Between a spindle and a scrubbing brush hub on an underwater cart sits the centre of a two-axis joint. From the point where the axes cross: the spindle's fork is 24.3 mm wide inside and carries an 8 mm shoulder screw along x; the hub's fork, also 24.3 mm, turns on a 12 mm pin along y, and the screw runs through that pin. Each fork's floor lies 14.6 mm from the crossing, one above and one below, and this part must land there at 15° of tilt. It passes 19 N m at up to 800 rpm, rocking once a turn in sea water, with 400 N sideways and 200 N along the spindle; a jammed brush raises the torque to 35 N m. The yearly need is twenty.

The block is its own bearing and its own tilt stop. Phosphor bronze runs against the stainless screw without seizing and stands sea water.

A 24 mm cube leaves 0.15 mm on each side in the forks. With 0.5 mm chamfers on the top and bottom edges, a tilted corner reaches 12 cos 15° + 11.5 sin 15° = 14.6 mm, so it meets the fork's floor at 15° and no separate stop is needed.

The hole along x is 8.03 mm, for the block to rock on the screw; the one along y is 12 mm and holds the pin. They cross at the centre, so both tilts share one point. Beside the pin, 6 mm of screw bearing remain at each end: 19 N m / 18 mm = 1.06 kN, or 22 MPa on 6 x 8 mm, and 400 N sideways add 4 MPa. When the brush jams, 35 N m / 18 mm = 1.94 kN put 41 MPa there, still far below the bronze's yield point. The cube is milled from square bar, and both holes are reamed in one jig to keep them square.

The part in OpenSCAD (millimetres):

```openscad
// Gimbal block. Rocks on the shoulder screw, and holds the pin that the hub rocks on.

$fn = 96;

FIT = 0.03;
BLOCK = 24;
BLOCK_CHAMFER = 0.5;
GIMBAL_PIN_D = 12;
GIMBAL_SCREW_D = 8;
ACROSS_X = [0, 90, 0];
ACROSS_Y = [90, 0, 0];
GIMBAL_SCREW_BORE = GIMBAL_SCREW_D + FIT;

// Box with its top and bottom edges chamfered
module chamfered_block(size, chamfer) {
    inner = size - 2 * chamfer;
    hull() {
        cube([size, size, inner], center = true);
        cube([inner, inner, size], center = true);
    }
}

difference() {
    chamfered_block(BLOCK, BLOCK_CHAMFER);
    rotate(ACROSS_X) cylinder(h = 2 * BLOCK, d = GIMBAL_SCREW_BORE, center = true);
    rotate(ACROSS_Y) cylinder(h = 2 * BLOCK, d = GIMBAL_PIN_D, center = true);
}
```
